When a bathroom door is locked, this piece ties the lever's tubular spindle to a fixed zinc hub against 20 N m; 200,000 are needed a year. Heights are from the floor of two opposite notches in the hub, each 34° wide, 4 mm deep and 9 to 12.3 mm from the axis: the spindle, 15.4 mm inside and 17.8 mm outside, has matching slots 31° wide; a bearing closes the space outside it at 9.2 mm, and another spring starts inside it at 15.3 mm. A 4.4 x 1.6 mm bar on the axis turns 90° counterclockwise, seen from above, from square to the notches, with shoulders 14.8 mm across whose undersides stay at 9.7 mm, and must drive the dog into the notches and hold it there, while a 7.6 mm coil spring standing at -2.2 mm, 9.8 mm long when unlocked, pushes the dog back out with 5 to 9 N.

The bar only turns, so the dog needs ramps. Two helical tracks rise 4 mm over 68°, about 30° at their inner edge, then drop 0.5 mm into a detent where the spring holds the lock shut. A stop closes each end of the track.

Unlocked, the dog's lower face stands at 4.6 mm, 0.6 mm clear of the notches. Locked, it has moved 3.5 mm and sits 2.9 mm deep.

Two wings, 4.4 mm thick and 29° wide, pass through the spindle's slots and reach 11.9 mm from the axis. At 20 N m each presses the hub with 957 N on 2.9 x 2.9 mm, or 114 MPa. On the spindle's 1.2 mm wall the pressure is about 230 MPa, so I use hardened 42CrMo4.

Metal injection moulding forms the ramps, which stay open along the pull. A 5.8 mm hole clears the bar, and a 3 mm deep seat centres the spring.

CAD program (FreeCAD, mm):

```python
"""Locking dog. z runs up the axis, with the floor of the hub's notches at z = 6.2; the notches lie along y."""

import FreeCAD as App
import Part
from FreeCAD import Vector
from math import radians, sin, tan

PLAY, FIT, DRAFT, LONG_DRAFT = 0.15, 0.06, 1, 0.6  # play on each side of the dog in the spindle, and of the bar at the track's ends; drafts in degrees
HUB_BORE = 18
SPINDLE_PLAY = 0.1  # on each side: the spindle is not ground, and the hub's bore closes a little when the hub is screwed down
SPINDLE_R = HUB_BORE / 2 - SPINDLE_PLAY
SPINDLE_T = 1.2
KEY_HALF = 15.5
STAKE_STOCK = 1
SEAT_Z = 3
SQUARE_END = SEAT_Z + STAKE_STOCK
SPINDLE_BORE = SPINDLE_R - SPINDLE_T
BAR_T = 1.6
TEE_Z = 15.9
DOG_Z, DOG_T, DOG_R, DOG_HOLE_R, DOG_SEAT, RAMP_R, RAMP_ANGLES, RAMP_END = 10.8, 4.4, 11.9, 2.9, 3, 6, (8, 76), 21.2
DOG_TRAVEL = 3.5
DETENT = 0.5
DETENT_L = 0.9
DOG_BODY_R = SPINDLE_BORE - PLAY
DOG_SPRING = (0.6, 7.6, 4, 15, DOG_Z + DOG_SEAT - SQUARE_END)

ORIGIN, AXIS = Vector(0, 0, 0), Vector(0, 0, 1)


def slope(height, angle=DRAFT):
    return height * tan(radians(angle))


def pin(r, z0, z1, taper):
    """A round boss or core from z0 to z1, narrowing by the draft angle."""
    height = abs(z1 - z0)
    return Part.makeCone(r, r - slope(height, taper), height, Vector(0, 0, z0), Vector(0, 0, z1 - z0))


def polygon(points):
    return Part.makePolygon(points + points[:1])


def dog_track():
    """The room in which a shoulder of the turn bar swings: from a stop up a helical ramp, over a crest into the detent, against a second stop."""
    lift, flat, reach, (start, end) = DOG_TRAVEL + DETENT, BAR_T / 2 + FIT, DOG_BODY_R + 1, RAMP_ANGLES
    rise, detent, crest, top = lift / (end - start), TEE_Z + DOG_TRAVEL, TEE_Z + lift, RAMP_END + 1
    foot = TEE_Z - rise * start
    ramp = Part.makeHelix(360 * rise, (end + 4) * rise, RAMP_R)
    ramp.translate(Vector(0, 0, foot))
    profile = polygon([Vector(x, 0, z) for x, z in [(RAMP_R - 1, foot), (reach, foot), (reach, top), (RAMP_R - 1, top)]])
    track = Part.Wire(ramp).makePipeShell([profile], True, True)
    first_stop = [(-flat, foot - 0.1), (0.3, foot - 0.1), (0.3, top), (-flat - slope(top - foot), top)]
    first_stop = Part.Face(polygon([Vector(0, y, z) for y, z in first_stop])).extrude(Vector(reach, 0, 0))
    second_stop = [(-flat, detent), (flat, detent), (flat + DETENT_L, crest), (reach, crest), (reach, top), (-flat - slope(top - detent), top)]
    second_stop = Part.Face(polygon([Vector(x, 0, z) for x, z in second_stop])).extrude(Vector(0, reach, 0))
    return track.fuse(first_stop).fuse(second_stop)


# A wing is a drafted wedge, cut off by the drafted outer round
wedge_l = DOG_R + 1
wedge_half = slope(wedge_l, KEY_HALF - 1)
wedge_top = DOG_Z + DOG_T
wedge_lean = slope(DOG_T, LONG_DRAFT) / sin(radians(KEY_HALF - 1))  # leaning outwards drafts both flanks
wedge = Part.Face(
    polygon([Vector(0, 0, wedge_top), Vector(wedge_half, wedge_l, wedge_top), Vector(-wedge_half, wedge_l, wedge_top)])
).extrude(Vector(0, wedge_lean, -DOG_T))
wing = pin(DOG_R, DOG_Z + DOG_T, DOG_Z, LONG_DRAFT).common(wedge)
# The body is turned so that its seam lies inside a wing
body = pin(DOG_BODY_R, DOG_Z + DOG_T, DOG_Z, LONG_DRAFT).rotated(ORIGIN, AXIS, 90)
wings = body.fuse(wing).fuse(wing.rotated(ORIGIN, AXIS, 180))

track = dog_track()
dog = pin(DOG_BODY_R - 0.1, DOG_Z + DOG_T, RAMP_END, DRAFT)
dog = dog.cut(pin(RAMP_R, RAMP_END, DOG_Z + DOG_T, DRAFT))
dog = dog.cut(track).cut(track.rotated(ORIGIN, AXIS, 180))
dog = dog.fuse(wings)
dog = dog.cut(pin(DOG_SPRING[1] / 2 + 0.3, DOG_Z, DOG_Z + DOG_SEAT, DRAFT))
dog = dog.cut(Part.makeCylinder(DOG_HOLE_R, RAMP_END - DOG_Z, Vector(0, 0, DOG_Z)))

result = dog.removeSplitter()
Part.show(result)
```
